Inside a walking toy, two hip levers must always swing opposite ways, and your part links them. It turns about an upright ABS post, 6 mm in diameter with two flats 4.4 mm apart. Measure from the post's axis, at the height of the levers' noses.

Each lever ends in a 5 mm ball nose, cut to 4 mm wide, centred 12.4 mm to the left or right. The noses move 3.3 mm forward and back from the middle and sink 0.2 mm at the ends, once or twice a second. The post's shoulder lies 2.2 mm below the datum and a fixed rib 2.3 mm above it.

When a child forces one leg while holding the other, each nose pushes with 107 N. Slack shows as loose legs, so keep it small. It runs indoors and dry. Yearly need: 100,000.

Two noses that must move oppositely about one post call for a flat beam with a fork at each end. I mould it in acetal, which slides dry on the ABS post. The mould parts at half the thickness and the gate is in the middle of one side.

The beam is 4 mm thick in the 4.5 mm between shoulder and rib. The bore is 6.1 mm and each fork's gap 5.1 mm, so post and noses each have 0.1 mm of play.

The beam turns about 15 degrees each way, and the noses then lie 12.8 mm from the axis. The forks run from 9.9 to 14.8 mm, so the contact stays inside. Each prong is 3.4 mm wide at its root and tapers to 1.8 mm. With 1 mm corners in the gap, it sees about 34 MPa at the end of the swing, against some 60 for yield. Beside the bore the beam is 11.9 mm wide.

The model, in OpenSCAD:

```openscad
// Rocker.

$fn = 96;

PIVOT_PLAY = 0.1;
LEVER_X = 10.4;
LEVER_T = 4;
LEVER_NOSE_D = 5;
ROCKER_T = 4;
ROCKER_PRONG = 3.4;
ROCKER_POST_D = 6;

reach = LEVER_X + LEVER_T + 0.4;
root = LEVER_X - 0.5;
gap = LEVER_NOSE_D + PIVOT_PLAY;
side = gap / 2 + ROCKER_PRONG;
tip = gap / 2 + 1.8;

module rounded_rectangle(size, r) {
    offset(r = r)
        square([size[0] - 2 * r, size[1] - 2 * r], center = true);
}

module rocker() {
    linear_extrude(height = ROCKER_T, center = true)
        difference() {
            polygon([
                [root, side], [-root, side], [-reach, tip], [-reach, -tip],
                [-root, -side], [root, -side], [reach, -tip], [reach, tip]
            ]);
            circle(d = ROCKER_POST_D + PIVOT_PLAY);
            for (x = [-reach, reach])
                translate([x, 0])
                    rounded_rectangle([2 * (reach - root), gap], 1);
        }
}

rocker();
```
